A robot's drive wheels stand partly outside its flanks, and each needs a guard over its upper half against feet and cables. Take the axle's centre on the outer face of the body wall as datum. The tyre is 200 mm in diameter and reaches 32 mm out; it can rise 7 mm and drop 14 mm. The wall is cut away to a radius of 116 mm and has M4 threads 110 mm to each side at 77 mm up, and 35 mm to each side at 129 mm up. Trim rails begin 142 mm to either side, and the guard must end 10 mm above the axle, level with the skirt. The wheel has to come off with the guard in place. It takes only knocks. Make 240 a year, in white.

This is a visible, curved cover that takes knocks, so I mould it in white ABS with a 3 mm wall; it needs no paint.

The arch has a 128 mm outer radius and stands 42 mm out. Inside, that leaves about 17 mm above a fully risen tyre and 7 mm beside it. The front lip turns inward to a radius of 106 mm: it covers the gap round the tyre, yet the 100 mm radius wheel still draws out through it.

A flange of 140 mm radius lies on the wall, 2 mm short of the rails, with four 4.5 mm holes at a radius of 134 mm, where the screw heads clear the arch. The rim tapers by 2 mm over its depth so that the core releases. The lower ends lean 3 degrees, as a shut-off face of the mould, and the outer edge is rounded to 5 mm.

CAD program (FreeCAD, mm):

```python
"""Fender. The origin is the brief's datum; z (UP in the code) points out from the wall, and y points up."""

import FreeCAD as App
import Part
from FreeCAD import Vector
from math import cos, radians, sin, tan

UP = Vector(0, 0, 1)
SIDES = (1, -1)
ORIGIN = Vector(0, 0, 0)

CLEAR = {3: 3.4, 4: 4.5, 5: 5.5, 6: 6.6, 8: 9.0}
WALL = 3
DRAFT = 1
LEAN = tan(radians(DRAFT))
BODY_W = 500
SKIRT_Z = 110
SIDE_X = BODY_W / 2
WHEEL_D = 200
AXLE_Z = WHEEL_D / 2
FENDER_R = 128
FENDER_X = 292
FENDER_FLANGE_R = 140
FENDER_SCREWS = [(s * (FENDER_FLANGE_R - 6) * cos(radians(a)), (FENDER_FLANGE_R - 6) * sin(radians(a))) for s in SIDES for a in (35, 75)]


def shelled(body, form, t=WALL):
    """The skin between a piece's outer form and that form a wall further in."""
    return body.fuse(form(0)).cut(form(t))


def fender_sill():
    """The space above the sill, which leans as a shut-off face of the mould."""
    x, top = FENDER_FLANGE_R + 10, FENDER_FLANGE_R + 10
    low, high = -10, FENDER_X - SIDE_X + 10
    sill = SKIRT_Z - AXLE_Z
    profile = Part.makePolygon([
        Vector(-x, sill + 3 * LEAN * low, low),
        Vector(-x, top, low),
        Vector(-x, top, high),
        Vector(-x, sill + 3 * LEAN * high, high),
        Vector(-x, sill + 3 * LEAN * low, low),
    ])
    return Part.Face(profile).extrude(Vector(2 * x, 0, 0))


def fender_form(t):
    r, out = FENDER_R - t, FENDER_X - SIDE_X - t
    form = Part.makeCone(r, r - 2, out, ORIGIN, UP)
    rim = [e for e in form.Edges if e.CenterOfMass.z > out - 0.01]
    return form.makeFillet(5 - t, rim)


fender = Part.makeCylinder(FENDER_FLANGE_R, WALL, ORIGIN, UP)
fender = shelled(fender, fender_form)
fender = fender.cut(Part.makeCylinder(FENDER_R - 22, FENDER_X - SIDE_X, ORIGIN, UP))
fender = fender.common(fender_sill())
for x, y in FENDER_SCREWS:
    fender = fender.cut(Part.makeCylinder(CLEAR[4] / 2, WALL, Vector(x, y, 0), UP))

result = fender.removeSplitter()
Part.show(result)
```
